Design the piece that joins a leg to the corner of a light test rover and serves as part of its springing. Datum: the frame's corner face at x = 0, x outward, z = 0 on the floor of the frame's pocket.

The pocket runs inward to x = -10.5, 12.4 mm wide and 6.7 high. A shelf at z = 0 runs out to x = 11, 17.6 mm wide. A vee groove 1.3 mm deep follows the centre line of both. Threaded inserts for M3 screws sit at x = 5.5, y = ±4.8.

The leg is a 12 × 11 mm carbon tube. It emerges at x = 68, z = -8.4, sloping down 24.5°, and its end lies 23 mm further in. A level vee notch, 4 wide and 3 deep, crosses that end. Two cables, 1.6 and 2 mm thick, must leave the tube here.

A bump lifts the wheel with 7 N at x = 260. Frame and shoulder together should give 3 to 5 mm per newton there. Sand, dry weather. Eight a year.

A hinge and spring would need a sealed pivot, so the piece itself bends. Sintered PA12 suits that, and makes the sloping socket without tooling.

At the end of the shelf the bump gives 7 × 249 = 1740 N mm. Tongue and foot are one slab 6.5 mm deep, with a 3.4 mm rib rising to 11.5 mm. That section takes about 15 MPa, against 48. Beyond it the slab thins to a 3 mm blade over 16 mm. Alone the blade would see about 70 MPa, so the rib continues above it and a keel runs below. With the frame's arm I estimate 3.7 mm per newton, to be measured.

A vee key under the slab is drawn into the groove by the screws and takes out side play.

The socket is 15 mm outside, with a 12.3 mm bore for epoxy. Three lands at 12.05 mm keep the tube straight, and two teeth fill its notch to set its rotation. Openings on both sides of the rib let the cables out.

CAD program (CadQuery, mm):

```python
"""Shoulder. x runs outward from the frame's corner block, z = 0 is the floor of the frame's pocket, DECK_Z above the ground. Blade and frame arm are the leg's spring, 0.27 N/mm at the wheel."""

import math
import cadquery as cq

DECK_Z = 147
M3_CLEAR = 3.4
ARM_R = 108
BLOCK_H = 9
SHELF_L = 11
TONGUE_L, TONGUE_W, FOOT_T = 10, 12, 6.5  # tongue and foot are one slab
FOOT_KEY = 1.3  # a vee under tongue and foot, which the screws draw into its groove
FOOT_SCREWS = (5.5, -4.8), (5.5, 4.8)
TUBE_D = 12
LEG_SLOPE = 24.5
SOCKET_D, SOCKET_BORE, WIRE_BORE = 15, 12.3, 10  # the bore leaves 0.15 a side for epoxy
LAND_D, LAND_W, LANDS = 12.05, 2, 3  # lands in each socket hold the tube straight while it cures
NOTCH_W, NOTCH_L, END_GAP = 4, 3, 0.3  # a vee across each end of the tube seats on two teeth, and sets toe and camber
MOUTH_R, MOUTH_Z = 176, 138.6  # where a leg leaves its shoulder
SHOULDER_SOCKET = 32
SHOULDER_DEPTH = 23
BLADE_W, BLADE_T, BLADE_RIB, RIB_CREST = 16, 3, 3.4, 11.5
HAUNCH_L, FLARE_L, FLARE_W, FLARE_T = 16, 12, 9, 2.5  # the foot runs out into the blade, and the rib flares into the socket
LEG_WAY = cq.Vector(math.cos(math.radians(LEG_SLOPE)), 0, -math.sin(math.radians(LEG_SLOPE)))


def strut(a, b, d):
    """A round strut from a to b."""
    way = b - a
    return cq.Workplane(cq.Plane(origin=a, normal=way)).circle(d / 2).extrude(way.Length)


def notch(grow=0):
    """The vee across a leg tube's end, along x; z runs into the tube."""
    half = NOTCH_W / 2 * (1 + grow / NOTCH_L)
    return (
        cq.Workplane("YZ")
        .polyline([(-half, -grow), (half, -grow), (0, NOTCH_L)])
        .close()
        .extrude(SOCKET_D / 2, both=True)
    )


def leg_room(end, way, depth):
    """What a socket leaves free for a leg tube that ends at end and runs along way; the teeth stand at the two sides."""
    base = cq.Workplane("XY", origin=(0, 0, -END_GAP))
    length = END_GAP + depth
    lands = base.polarArray(TUBE_D / 2, 90, 360, LANDS).rect(2, LAND_W).extrude(length)
    flare = cq.Solid.makeCone(TUBE_D / 2 - 0.1, SOCKET_BORE / 2 + 0.4, 0.8, cq.Vector(0, 0, depth - 0.8), cq.Vector(0, 0, 1))
    room = (
        base.circle(SOCKET_BORE / 2)
        .extrude(length)
        .cut(lands)
        .union(base.circle(LAND_D / 2).extrude(length))
        .union(flare)
        .cut(notch(END_GAP))
    )
    plane = cq.Plane(origin=end, xDir=cq.Vector(0, 0, 1).cross(way), normal=way)
    return cq.Workplane(obj=room.val().moved(cq.Location(plane)))


def foot_key(start, end):
    """The vee under a shoulder's tongue and foot, between two places along x."""
    return (
        cq.Workplane("YZ", origin=(start, 0, 0))
        .polyline([(-FOOT_KEY, 0), (0, -FOOT_KEY), (FOOT_KEY, 0)])
        .close()
        .extrude(end - start)
    )


mouth = cq.Vector(MOUTH_R - ARM_R, 0, MOUTH_Z - DECK_Z)
back = mouth - LEG_WAY * SHOULDER_SOCKET
up = cq.Vector(-LEG_WAY.z, 0, LEG_WAY.x) * (SOCKET_D / 2 - 0.4)
crest, heel = back + up + LEG_WAY * 2, back - up + LEG_WAY * 8

half = [(-TONGUE_L, TONGUE_W / 2), (0, TONGUE_W / 2), (0, BLADE_W / 2), (SHELF_L, BLADE_W / 2), (back.x + 4, SOCKET_D / 2 - 0.5)]
shoulder = cq.Workplane("XY").polyline([(x, -y) for x, y in half] + half[::-1]).close().extrude(FOOT_T)

# tongue and foot keep their full depth past the screws
above_blade = (
    cq.Workplane("XZ")
    .polyline([(SHELF_L, FOOT_T), (SHELF_L + HAUNCH_L, BLADE_T), (mouth.x, BLADE_T), (mouth.x, FOOT_T)])
    .close()
    .extrude(BLADE_W, both=True)
)
shoulder = shoulder.cut(above_blade).faces("<X").edges().chamfer(0.6)
shoulder = shoulder.union(foot_key(1 - TONGUE_L, SHELF_L + 5))

# rib above the blade, keel below
rib = (
    cq.Workplane("XZ")
    .polyline([
        (0, 0), (SHELF_L + 0.5, 0), (SHELF_L + 8, -3), (heel.x, heel.z),
        (crest.x, crest.z), (SHELF_L, RIB_CREST), (SHELF_L / 2, RIB_CREST), (0, BLOCK_H),
    ])
    .close()
    .extrude(BLADE_RIB / 2, both=True)
)
shoulder = shoulder.union(strut(back, mouth, SOCKET_D))

# a belly blends the keel into the socket
belly = (
    cq.Workplane("YZ", origin=(SHELF_L + 6, 0, 0))
    .ellipseArc((BLADE_RIB + 1) / 2, 1, 180, 360, startAtCurrent=False)
    .close()
    .workplane(offset=back.x + 3 - (SHELF_L + 6))
    .ellipseArc((SOCKET_D - 2) / 2, 3.6, 180, 360, startAtCurrent=False)
    .close()
    .loft()
)
shoulder = shoulder.union(belly)

below = cq.Workplane("XY", origin=(0, 0, BLADE_T - 20)).box(back.x + 4, 20, 20, centered=(False, True, False))
above = cq.Workplane("XY", origin=(0, 0, BLADE_T)).box(80, 20, 20, centered=(False, True, False))
shoulder = (
    shoulder.cut(strut(back + LEG_WAY * 0.01, mouth, WIRE_BORE).cut(below))
    .cut(strut(back - LEG_WAY * 2, mouth, WIRE_BORE).intersect(above))
    .union(rib)
)

# the flare's sides are arcs that leave the rib along its length
run, rise = FLARE_L - 1, (FLARE_W - BLADE_RIB) / 2
turn = math.atan2(rise, run)
flare_r = (run**2 + rise**2) / (2 * rise)
mid_x = -FLARE_L + flare_r * math.sin(turn)
mid_y = BLADE_RIB / 2 + flare_r * (1 - math.cos(turn))
along = crest - cq.Vector(SHELF_L, 0, RIB_CREST)
outline = (
    cq.Workplane(cq.Plane(origin=crest, xDir=along, normal=along.cross(cq.Vector(0, 1, 0))))
    .moveTo(-FLARE_L, -BLADE_RIB / 2)
    .threePointArc((mid_x, -mid_y), (-1, -FLARE_W / 2))
    .lineTo(-1, FLARE_W / 2)
    .threePointArc((mid_x, mid_y), (-FLARE_L, BLADE_RIB / 2))
    .close()
    .val()
)
flare = cq.Workplane(obj=cq.Solid.extrudeLinear(cq.Face.makeFromWires(outline), cq.Vector(0, 0, -FLARE_T)))
shoulder = shoulder.union(flare.intersect(strut(back - LEG_WAY * 2 * FLARE_L, mouth, SOCKET_D - 0.2)))

shoulder = shoulder.cut(strut(back + LEG_WAY * 2, mouth, WIRE_BORE))
shoulder = shoulder.cut(leg_room(mouth - LEG_WAY * SHOULDER_DEPTH, LEG_WAY, SHOULDER_DEPTH))
shoulder = shoulder.cut(cq.Workplane("XY").pushPoints(FOOT_SCREWS).circle(M3_CLEAR / 2).extrude(FOOT_T))

result = shoulder
```
